Please do the bearing housing on which a glazing robot's cup frame turns. A fixed spindle hangs down through it, and the frame with the pane is carried by the housing.

Take the housing's top face as datum. Two tapered roller bearings 32008 (68 mm outside, 19 mm wide) go in, one from each end, back to back. The bottom one's outer face is 86 mm below the datum. A steel plate 10 mm thick, with its top 15 mm below the datum, joins the housing to the frame. Above that plate a loose stop ring turns by hand round the housing, so the outside must be round and smooth there. The ring's other neighbours start at 52 mm radius.

A 600 kg pane standing upright has its face 125 mm below the datum and its centre of mass about 137 mm below; the frame adds 80 kg. The bearings are greased for life. 120 a year.

The upright pane is the hard case. Its weight acts below the housing, so the lower bearing takes about 12 kN and the upper one pulls the other way. Setting the bearings at the very ends, 67 mm between their middles, keeps that figure down.

Each seat is 19 mm deep, exactly a bearing's width, and 0.025 mm under 68 mm for a firm fit. Between them the bore narrows to 62 mm, which leaves a 3 mm shoulder behind each outer ring.

The outside is a plain 79 mm cylinder. That leaves 5.5 mm of wall over the bearings, gives the stop ring its smooth track and needs only a round hole in the plate.

S355 welds well, and thick tube saves boring out solid bar. The housing is turned first and welded into the plate, from below only: a bead on top would foul the stop ring. Both seats are bored afterwards, because the weld's heat would pull them out of round and out of line.

CAD program (FreeCAD, mm):

```python
"""Spindle housing. Its top face, the datum, is at z = 0, and z points down."""

import FreeCAD as App
import Part
from FreeCAD import Vector

TIGHT = 0.025
TAPER_D = 68
TAPER_W = 19
HOUSING_D = 79
HOUSING_WAIST = 62
HOUSING_L = 86


def turned(profile):
    """A round piece on Z from its profile (diameter, z)."""
    points = [Vector(d / 2, 0, z) for d, z in profile]
    face = Part.Face(Part.makePolygon(points + points[:1]))
    return face.revolve(Vector(0, 0, 0), Vector(0, 0, 1), 360)


def bearing_housing(length):
    """Seats for two bearings 32008, back to back."""
    seat = TAPER_D - TIGHT
    half = [(HOUSING_WAIST, TAPER_W), (seat, TAPER_W), (seat, 0.5), (seat + 1, 0), (HOUSING_D - 1, 0), (HOUSING_D, 0.5)]
    return turned(half + [(d, length - z) for d, z in half[::-1]])


def make_spindle_housing():
    return bearing_housing(HOUSING_L)


result = make_spindle_housing()
Part.show(result)
```
